Inside a robot's elbow, a servo has to be fixed behind a bought reducer, on the same axis. Design the piece between them.

- Reducer's rear face: 142 mm outside, 114 mm bore, six M5 threads on a 128 mm circle. The reducer's output turns in that bore, from 4 mm inside the face on.
- Servo: pilot 95 mm in diameter and 3 mm high; flange 100 mm square and 10 mm thick, with four 6.6 mm holes on a 115 mm circle.
- The servo's face must lie 17 mm behind the reducer's.
- Reducer and piece slide together into the housing through a 142 mm bore.
- The reducer is full of grease, and none may reach the servo's outside.
- Servo: 5.5 kg, 162 mm long, 13 N m peak.
- 200 a year.

Both neighbours centre on round seats, so this is a lathe part, turned from thick 6061 tube. The load is small: 13 N m over four screws is 57 N each. Aluminium is enough, and it keeps weight off the arm.

The body is 17 mm thick, as the servo's position demands, and 141 mm across, so that it follows the reducer through the bore. A spigot 3 mm high fits the reducer's 114 mm bore with 0.04 mm of play, and ends 1 mm short of the turning output.

The servo's seat is 4.5 mm deep for a 3 mm pilot. The remaining 1.5 mm squeezes a 2 mm O-ring against a ledge 5 mm wide. The four M6 threads are blind, so grease can't creep out along the screws. Sealant closes the joint to the reducer.

The six M5 heads sink 9 mm deep, clear of the servo's flange.

The model, in CadQuery:

```python
"""J3 motor flange.

z runs along the axis from the servo toward the reducer's output face, where z = 0. The reducer's rear face is at z = -62, the servo's face at z = -79.
"""

import math
import cadquery as cq

PITCH = {5: 0.8, 6: 1}
CLEARANCE = {5: 5.5, 6: 6.6}
COUNTERBORE = {5: 10, 6: 11}
DRILL_POINT = 140  # carbide drills
PILOT_PLAY = 0.04  # comes off every spigot
RING_ROOM = 1.5
LEAD_IN = 0.5

# servo
servo_flange = 10
pilot = (95, 3)  # diameter, height
bolt_radius, bolt = 57.5, 6
seat_depth = pilot[1] + RING_ROOM

# reducer
outside, back = 142, -62
carrier_d = 114  # diameter behind

FLANGE_SPIGOT = 3
FLANGE_LEDGE = 5  # in a motor flange, under the O-ring
motor_face = -79
flange_screw, flange_screw_radius, flange_screw_seat = 5, 64, -70
motor_screw_length = 20

# radii and heights of the turned profile
rim = (outside - 1) / 2
spigot = (carrier_d - PILOT_PLAY) / 2
bore = pilot[0] / 2
way = bore - FLANGE_LEDGE
ledge = motor_face + seat_depth
top = back + FLANGE_SPIGOT

flange = (
    cq.Workplane("XZ")
    .polyline([
        (bore + LEAD_IN, motor_face),
        (rim - LEAD_IN, motor_face),
        (rim, motor_face + LEAD_IN),
        (rim, back - LEAD_IN),
        (rim - LEAD_IN, back),
        (spigot, back),
        (spigot, top - LEAD_IN),
        (spigot - LEAD_IN, top),
        (way + LEAD_IN, top),
        (way, top - LEAD_IN),
        (way, ledge + LEAD_IN),
        (way + LEAD_IN, ledge),
        (bore, ledge),
        (bore, motor_face + LEAD_IN),
    ])
    .close()
    .revolve(360, (0, 0, 0), (0, 1, 0))
)

# flange screws, with their heads sunk into the servo's side
servo_side = cq.Workplane(cq.Plane(origin=(0, 0, motor_face), xDir=(1, 0, 0), normal=(0, 0, -1)))
flange = (
    flange.copyWorkplane(servo_side)
    .polarArray(flange_screw_radius, 0, 360, 6)
    .cboreHole(CLEARANCE[flange_screw], COUNTERBORE[flange_screw], flange_screw_seat - motor_face)
)

# tapped holes for the motor screws
depth = math.ceil(motor_screw_length - servo_flange + 1.6 * PITCH[bolt])
drill_d = bolt - PITCH[bolt]
drill_depth = depth + math.ceil(1.6 * PITCH[bolt])
point = drill_depth + drill_d / 2 / math.tan(math.radians(DRILL_POINT / 2))
tapped = (
    cq.Workplane("XZ", origin=(0, 0, motor_face))
    .polyline([
        (0, -0.01),
        (bolt / 2, -0.01),
        (bolt / 2, depth),
        (drill_d / 2, depth),
        (drill_d / 2, drill_depth),
        (0, point),
    ])
    .close()
    .revolve(360, (0, 0, 0), (0, 1, 0))
    .val()
)
motor_holes = (
    cq.Workplane("XY")
    .polarArray(bolt_radius, 45, 360, 4)
    .eachpoint(lambda place: tapped.moved(place))
)

result = flange.cut(motor_holes)
```
